Near the top of a robot's sensor hoop, a closed panel is to span the two legs and house a climate probe and two downward-looking sensors.

Datum: the hoop's middle, y rearward, heights from the floor. The hoop is 56 deep. Its window is 285 wide at 1,668 and 277 at 1,766, where the top bar begins; the corners have a 26 mm radius. Tubes 25 across pass at x ±148.5, with a cable on the inner side of the right one. Blocks 51 deep hang from the top bar at x ±65, down to 1,744, with screw pilots in their rear faces at 1,752.

The probe needs a 12.5 mm hole at the rear, x 0, height 1,700. The sensors' mounts stand on the floor with screws at (±66.5, 16.3) and (±52.7, 14.3). Their beams pass down through it at (±63.6, −11.6), slanted 37°. The front stays plain. Thirty a year.

A channel open at the top gives a front, a floor and a rear in one piece, and the top bar closes it. It has two straight bends, so I laser-cut 2.5 mm ABS and bend it hot over a form. No mould is needed.

The panel is 56 mm deep, flush with the hoop, and 96 mm high from 1,668. It keeps 2 mm from the window's edges, and its upper corners have a 24 mm radius to match. The high walls stiffen the floor, which matters because the sensors' aim depends on it.

Inside, 51 mm between the walls just fits over the two blocks. Two screws through the rear wall hold the panel there, so the front has no holes. The floor is notched 28 mm wide at both ends for tube and cable.

The beam holes are 15 mm, to let a slanted beam through the sheet. The mounts' screws come up through 3.4 mm holes.

The model, in build123d:

```python
"""Cross panel."""

import math
from build123d import *

SIDES = (-1, 1)  # left and right, as seen from the front
CLEAR = {2: 2.4, 2.5: 2.9, 3: 3.4, 4: 4.5, 5: 5.5, 6: 6.6, 8: 9}  # clearance holes
MID_Y = 90  # the body's widest line and the loop's middle plane, behind the axle
HIGH_PROBE_Z = 1700
PROBE_HOLE = 12.5
HEIGHT, LOOP_HALF, LEAN, LOOP_R, LOOP_DEPTH = 1800, 163, 2.4, 52, 56
FACE_W = 26
TOP_BAR = 34
COVER_T = 2.5
PANEL_Z = 1668
PANEL_GAP = 2
CORE_U = 20
CORE_D = 25
PANEL_SCREW_U = 48
BLOCK_X = 65
TRACK = 496
FAR_SENSOR_X, FAR_SENSOR_RISE, FAR_SENSOR_AIM, FAR_SENSOR_HOLE = 62, 13, 37, 15  # the eye's place over the cross panel's floor; the beam's angle from upright
WEDGE_SCREWS = ((-7, 16.5), (7, 16.5))


def tan(degrees):
    return math.tan(math.radians(degrees))


def both(points):
    """Points on the right, and their mirror images on the left."""
    return [(side * x, y) for side in SIDES for x, y in points]


def drill(points, d, plane=Plane.XY, depth=None):
    """Holes square to a plane: right through, or so deep below it."""
    with BuildSketch(plane, mode=Mode.PRIVATE) as holes:
        with Locations(*points):
            Circle(d / 2)
    extrude(holes.sketch, amount=-(depth or HEIGHT), both=not depth, mode=Mode.SUBTRACT)


def bent(plane, points, t, radius=None):
    """The edge of a bent sheet, from the corners of its middle line; the inner radius is one thickness, unless given."""
    with BuildSketch(plane, mode=Mode.PRIVATE) as section:
        with BuildLine(mode=Mode.PRIVATE) as middle:
            FilletPolyline(*points, radius=(radius or t) + t / 2)
        trace(middle.line, line_width=t)
    return section.sketch


def wedge_places():
    """On the cross panel's floor, each under a far sensor's eye and turned so that its beam meets a wheel's track 1,170 ahead of the axle.

    That is further than any stop from top speed, and less than a floor tile beyond the beams of two other sensors, lower on the robot"""
    z = PANEL_Z + COVER_T
    outward = math.degrees(math.asin((TRACK / 2 - FAR_SENSOR_X) / ((z + FAR_SENSOR_RISE) * tan(FAR_SENSOR_AIM))))
    return [Pos(side * FAR_SENSOR_X, MID_Y - 1, z) * Rot(0, 0, side * outward) for side in SIDES]


def on_wedges(points):
    """In x and y."""
    return [tuple((place * Pos(*point)).position)[:2] for place in wedge_places() for point in points]


def leg_x(z):
    return LOOP_HALF + (HEIGHT - z) * tan(LEAN)


half, low, inset = (LOOP_DEPTH - COVER_T) / 2, PANEL_Z + COVER_T / 2, FACE_W + PANEL_GAP
with BuildPart() as panel:
    extrude(bent(Plane.YZ, [(-half, HEIGHT), (-half, low), (half, low), (half, HEIGHT)], COVER_T, 3), amount=LOOP_HALF, both=True)
    with BuildSketch(Plane.XZ) as outline:
        edge = [(leg_x(PANEL_Z + 8) - inset, PANEL_Z - 1), (leg_x(PANEL_Z + 8) - inset, PANEL_Z + 8), (leg_x(HEIGHT - TOP_BAR) - inset, HEIGHT - TOP_BAR - PANEL_GAP)]
        Polygon(*edge, *[(-x, z) for x, z in edge[::-1]], align=None)
        fillet(outline.vertices().group_by(Axis.Y)[-1], LOOP_R - inset)
    extrude(amount=LOOP_DEPTH, both=True, mode=Mode.INTERSECT)
    with BuildSketch(Plane.XY.offset(PANEL_Z)):  # room for the core and the probe's lead
        with Locations(*both([(leg_x(PANEL_Z) - CORE_U, 0)])):
            SlotOverall(72, CORE_D + 3)
    extrude(amount=COVER_T, mode=Mode.SUBTRACT)
    drill(both([(BLOCK_X, HEIGHT - PANEL_SCREW_U)]), CLEAR[3], Plane.XZ, LOOP_DEPTH)
    drill([(0, HIGH_PROBE_Z)], PROBE_HOLE, Plane.XZ, LOOP_DEPTH)
    beam = (0, -(FAR_SENSOR_RISE + COVER_T / 2) * tan(FAR_SENSOR_AIM))  # the far floor sensors look down through the underside
    for points, d in (([beam], FAR_SENSOR_HOLE), (WEDGE_SCREWS, CLEAR[3])):
        drill([(x, y - MID_Y) for x, y in on_wedges(points)], d, Plane.XY.offset(PANEL_Z + COVER_T), COVER_T)

result = panel.part
```
